This is the face of a keyboard drawer, and the first thing an operator touches. It closes an opening 664 mm wide and 73 mm high, with 4 mm corners, in a front of 1.5 mm painted steel, and should lie flush with it.

Take the opening's centre as datum. Behind the face comes the drawer's box of 1.5 mm steel: 630 mm wide, its floor 30.5 mm below the centre, its sides up to 16.5 mm above. The box has no front wall of its own.

A bought recessed pull snaps in. It needs a hole of 96.4 x 34.4 mm in sheet of about 1.5 mm, covers 107 x 43 mm and reaches 13 mm back. Drawer and contents weigh about 3.5 kg.

We build 150 a year.

With 2 mm of gap all round, the face becomes 660 x 69 mm. That hides small errors in the slides, yet looks even. Its corners are 3 mm, close to the opening's 4 mm.

The pull's clips settle the thickness: 1.52 mm DC01, the same as the surrounding front, so the two lie flush. The blank is laser cut and stays flat. Folded edges would add stiffness, but the box already gives it: I weld the face to the front edges of floor and sides, and it becomes the missing fourth wall. Then the drawer is powder coated in one piece.

The pull's hole sits in the middle both ways. Its cover is 43 mm high, which leaves 13 mm of sheet above and below, and a central pull draws both slides evenly.

The part in build123d (millimetres):

```python
"""Drawer front. The opening's centre, the brief's datum, lies at x = 0, z = 48.5; the outer face is on y = 0, and +y points into the drawer."""

from build123d import *

UP = (0, 0, 1)
RIGHT = (1, 0, 0)
BACK = (0, 1, 0)
CUT = Mode.SUBTRACT


def pair(half, middle=0):
    return (middle - half, middle + half)


T = 1.52  # sheet, as thick as the surrounding front
PULL_CUT = (96.4, 34.4)
DRAWER_HALF = 330
DRAWER_Z = (14, 83)


def box(x, y, z, mode=Mode.ADD):
    with Locations((sum(x) / 2, sum(y) / 2, sum(z) / 2)):
        Box(abs(x[1] - x[0]), abs(y[1] - y[0]), abs(z[1] - z[0]), mode=mode)


def outline(corners):
    """A sketch through corners (u, v) or (u, v, radius)."""
    with BuildSketch() as sketch:
        Polygon(*[c[:2] for c in corners], align=None)
        for u, v, radius in (c for c in corners if len(c) > 2 and c[2]):
            fillet(sketch.vertices().sort_by_distance((u, v, 0))[0], radius)
    return sketch.sketch


def rect(u, v, radius=0):
    return outline([(u[0], v[0], radius), (u[1], v[0], radius), (u[1], v[1], radius), (u[0], v[1], radius)])


def prism(axis, sketch, span, mode=Mode.ADD):
    """Extrudes a sketch along an axis: of (y, z) along x, (x, z) along y, (x, y) along z."""
    low, high = sorted(span)
    plane, way = {"x": (Plane.YZ.offset(low), RIGHT), "y": (Plane.XZ.offset(-low), BACK), "z": (Plane.XY.offset(low), UP)}[axis]
    extrude(plane * sketch, amount=high - low, dir=way, mode=mode)


with BuildPart() as front:
    prism("y", rect(pair(DRAWER_HALF), DRAWER_Z, 3), (0, T))
    box(pair(PULL_CUT[0] / 2), (0, T), pair(PULL_CUT[1] / 2, sum(DRAWER_Z) / 2), CUT)

result = front.part
```
